Four equal posts, 1,200 a year, hold the plate of a carousel drive above the base plate of a laboratory instrument and keep the carousel's axis upright. The facing surfaces of the two plates are 86 mm apart, and at each corner of a 155 x 108 mm rectangle both plates have a seat 8 mm in diameter and 3 mm deep, chamfered 0.4 mm to 8.8 mm at its mouth, with a clearance hole for an M4 screw from outside; the screws reach 8 mm beyond the upper plate's face and 6 mm beyond the lower one's. If a pipetting arm stalls against the carousel, nearly all its 90 N can come down on one post, about 100 N with the drive's weight.

100 N is little for a metal post: on the shoulder ring left outside the seat, about 52 mm², it is 2 MPa. What matters is that all four are the same length and stand square. They are turned from 12 mm 6061 bar, with the 86 mm between the shoulders as the size to hold.

Each end has a spigot 7.9 mm in diameter and 2.5 mm long. It locates the plate with 0.1 mm of play and stays 0.5 mm short of the seat's floor, so the shoulders always carry the load. A 0.4 mm chamfer helps the spigots find their seats.

Both ends are tapped M4, 12 mm deep, which is deeper than either screw reaches. The post is the same at both ends, so it can't be fitted upside down.

CAD program (build123d, mm):

```python
"""Carousel post."""

from build123d import *

LOW = (Align.CENTER, Align.CENTER, Align.MIN)
HIGH = (Align.CENTER, Align.CENTER, Align.MAX)
PITCH = {3: 0.5, 4: 0.7, 6: 1.0}  # ISO metric coarse threads
TAP_DRILL = {3: 2.5, 4: 3.3, 6: 5.0}
CLEAR = {2.5: 2.9, 3: 3.4, 4: 4.5}
LEAD_IN = 0.4
FLOOR = 18
POST_D, SPIGOT_D, SPIGOT_L, SPIGOT_PLAY = 12, 8, 2.5, 0.1
TABLE_Z = 104


def top(z=0):
    return Plane.XY.offset(z)


def under(z=0):
    """A face that looks down; its y runs the other way."""
    return Plane((0, 0, z), x_dir=(1, 0, 0), z_dir=(0, 0, -1))


def on(plane, places):
    """Hole positions on a face; on one that looks down they are still given as seen from above."""
    return Locations(*[plane.location * Pos(x, -y if plane.z_dir.Z < -0.5 else y) for x, y in places])


def bore(plane, places, d, depth, lead_in=0):
    with on(plane, places):
        Cylinder(d / 2, depth, align=HIGH, mode=Mode.SUBTRACT)
        if lead_in:
            Cone(d / 2, d / 2 + lead_in, lead_in, align=HIGH, mode=Mode.SUBTRACT)


def tapped(plane, places, d, depth):
    """Blind tapped holes; the tap drill goes three pitches deeper."""
    bore(plane, places, d, depth)
    bore(plane, places, TAP_DRILL[d], depth + 3 * PITCH[d])


def rims(part, z, r):
    """The circular edge of radius r at height z."""
    return [e for e in part.edges().filter_by(GeomType.CIRCLE) if abs(e.radius - r) < 1e-4 and abs(e.arc_center.Z - z) < 1e-4]


POST_THREAD = 12
length = TABLE_Z - FLOOR
thread = POST_THREAD

r = (SPIGOT_D - SPIGOT_PLAY) / 2
with BuildPart() as body:
    Cylinder(POST_D / 2, length, align=LOW)
    with Locations((0, 0, length / 2)):
        Cylinder(r, length + 2 * SPIGOT_L)
    chamfer(rims(body, -SPIGOT_L, r) + rims(body, length + SPIGOT_L, r), LEAD_IN)
    if thread:
        tapped(top(length + SPIGOT_L), [(0, 0)], 4, thread)
        tapped(under(-SPIGOT_L), [(0, 0)], 4, thread)
    else:
        Hole(CLEAR[4] / 2)

result = body.part
```
